Draw the door for the front of a control console; it carries the operator's main controls. Datum: the lower left corner of the wall's opening, seen from outside. The opening is 320 × 823. The wall runs from x −66 to 386; the deck is at y −30, and a sloping desk starts at y 848.

- Hinge pins on the right: x 350.5, y 178 and 645, to be hidden
- Quarter-turn latches, 22.5 mm with flats 20.2 apart: x 40, y 190 and 640
- Recessed pull, 30 × 90: (52, 415)
- 22 mm fittings at y 730: USB at x 55, lamps at 105, 155 and 205, emergency stop at 260. Mains isolator at (252, 578). The last two are turned by hand.
- A spare place at (252, 430), closed by a plate on four M4 screws, 71 square
- Filter grille with fan, 125 square cut-out: (174, 120)

Cardboard dust must stay out; a foam strip 5 wide seals on the wall. 150 a year.

A flat sheet this tall would bow between its latches and leak dust. I fold a pan from 1.5 mm DC01, 400 × 867, with sides that make it 23.5 deep. It overlaps the opening by 40 mm at the sides, which covers the hinges, and by 22 at top and bottom. That ends it 3 mm under the desk.

An 8 mm return flange runs round the back and supports the foam strip over its whole width. The pan is one laser-cut blank. Its 20 mm round corners are welded, then ground.

The latches' holes have flats, so the latches can't spin. The fittings get 22.3 mm holes. Emergency stop and isolator have a 3.2 mm notch as well, because a hand twists them. Behind the spare plate a 50 mm hole is already cut, so a control can be added without cutting the door on site.

CAD program (CadQuery, mm):

```python
"""Front door. The origin is the pan's lower left corner, seen from outside: 40 left of the opening's corner and 22 below it. z points outward."""

import cadquery as cq

DOOR_T, RIM_H, GASKET_T, DOOR_R = 1.5, 22, 2.5, 20  # the foam strip (gasket) is 3.5 thick when free; the shut door squeezes it to 2.5, by 29%
DOOR_PROUD = DOOR_T + RIM_H + GASKET_T
RIM_FLANGE, DOOR_FOLD = 8, 2 * DOOR_T  # the return flange backs the whole gasket; outside radius of the folds
PAN_LIP, PAN_RELIEF, PAN_GAP = 0.8, 6, 1.5  # the doors' corner seams: lips along them; reliefs and end gap, in degrees round the corner. Drawn before welding
END_DOOR_W = 400
FRONT_DOOR_H = 867
FRONT_LATCHES, FRONT_PULL, FRONT_GRILLE = [(80, 212), (80, 662)], (92, 437), (214, 142)
CONTROL_ROW, USB_U, PILOT_U, STOP_U = 752, 95, (145, 195, 245), 300
ISOLATOR_AT = (292, 600)
BLANK_AT = (292, 452)
BLANK_PITCH = 71
PANEL_HOLE = 22.3
GRILLE_CUT = 125
PULL_CUT = (30, 90)
LATCH_CUT, KEY_NOTCH = (22.5, 20.2), (3.2, 24.1)  # the latches' hole with flats; the notch of IEC 60947-5-1 for operators that are turned
CLEAR = {3: 3.4, 4: 4.5, 5: 5.5, 6: 6.6, 8: 9, 10: 11, 12: 13.5, 16: 17.5}


def inset_block(inset, z0, z1):
    """The door's rounded outline, drawn in by the inset, from z0 to z1."""
    return (
        cq.Workplane("XY", origin=(END_DOOR_W / 2, FRONT_DOOR_H / 2, z0))
        .rect(END_DOOR_W - 2 * inset, FRONT_DOOR_H - 2 * inset)
        .extrude(z1 - z0)
        .edges("|Z")
        .fillet(DOOR_R - inset)
    )


def pan_body(wall=0):
    return inset_block(wall, wall - DOOR_T - RIM_H, -wall).faces("|Z").edges().fillet(DOOR_FOLD - wall)


def corner_rings(start, angle, *sections):
    """Parts of rings about a corner's axis, from so many degrees past -y. A section: its radii and its heights."""
    profile = cq.Workplane("XZ")
    for (inner, outer), (low, high) in sections:
        profile = profile.moveTo(inner, low).rect(outer - inner, high - low, centered=False)
    return profile.revolve(angle, (0, 0, 0), (0, 1, 0)).rotate((0, 0, 0), (0, 0, 1), start - 90)


def pan_corner(turn):
    """The seams that the weld fills, and the lips that narrow them."""
    r, t, fold, lip, h = DOOR_R, DOOR_T, DOOR_FOLD, PAN_LIP, DOOR_T + RIM_H
    seams = [
        corner_rings(0, turn, ((r - fold, r + 1), (-fold, 1)), ((r - fold, r + 1), (-h - 1, fold - h))),
        corner_rings(turn - PAN_GAP, PAN_GAP, ((r - RIM_FLANGE - 1, r + 1), (-h - 1, -t - lip))),
    ]
    on_flats, on_tab = (r - fold, r - fold + lip), (r - t, r)
    lips = corner_rings(
        PAN_RELIEF,
        turn - 2 * PAN_RELIEF,
        (on_flats, (-t, 0)),
        (on_flats, (-h, t - h)),
        (on_tab, (-fold, lip - fold)),
        (on_tab, (fold - h - lip, fold - h)),
    )
    return seams, lips


def door_pan():
    """Folded from one blank, with a return flange; its outside is z = 0. A tab of each side is dressed round the corner, welded and ground."""
    pan = pan_body().cut(pan_body(DOOR_T)).cut(inset_block(RIM_FLANGE, -DOOR_PROUD, -DOOR_FOLD))
    seams, lips = pan_corner(90)
    right, upper = END_DOOR_W - DOOR_R, FRONT_DOOR_H - DOOR_R
    for k, (x, y) in enumerate([(right, DOOR_R), (right, upper), (DOOR_R, upper), (DOOR_R, DOOR_R)]):
        for seam in seams:
            pan = pan.cut(seam.rotate((0, 0, 0), (0, 0, 1), 90 * k).translate((x, y, 0)))
        pan = pan.union(lips.rotate((0, 0, 0), (0, 0, 1), 90 * k).translate((x, y, 0)))
    return pan


def rounded_cut(w, h, at):
    return cq.Workplane("XY").center(*at).rect(w, h).extrude(-DOOR_T).edges("|Z").fillet(1)


def make_front_door():
    controls = [(u, CONTROL_ROW) for u in (USB_U, *PILOT_U, STOP_U)]
    notch_h = KEY_NOTCH[1] - PANEL_HOLE / 2
    latches = (
        cq.Workplane("XY")
        .pushPoints(FRONT_LATCHES)
        .circle(LATCH_CUT[0] / 2)
        .extrude(-DOOR_T)
        .intersect(cq.Workplane("XY").pushPoints(FRONT_LATCHES).rect(LATCH_CUT[1], LATCH_CUT[1]).extrude(-DOOR_T))
    )
    return (
        door_pan()
        .copyWorkplane(cq.Workplane("XY"))
        .pushPoints(controls + [ISOLATOR_AT])
        .circle(PANEL_HOLE / 2)
        .cutBlind(-DOOR_T)
        .pushPoints([(u, v + notch_h / 2) for u, v in (controls[-1], ISOLATOR_AT)])
        .rect(KEY_NOTCH[0], notch_h)
        .cutBlind(-DOOR_T)
        .pushPoints([(BLANK_AT[0] + a * BLANK_PITCH / 2, BLANK_AT[1] + b * BLANK_PITCH / 2) for a in (-1, 1) for b in (-1, 1)])
        .circle(CLEAR[4] / 2)
        .cutBlind(-DOOR_T)
        .pushPoints([BLANK_AT])
        .circle(50 / 2)
        .cutBlind(-DOOR_T)
        .cut(latches)
        .cut(rounded_cut(GRILLE_CUT, GRILLE_CUT, FRONT_GRILLE))
        .cut(rounded_cut(*PULL_CUT, FRONT_PULL))
    )


result = make_front_door()
```
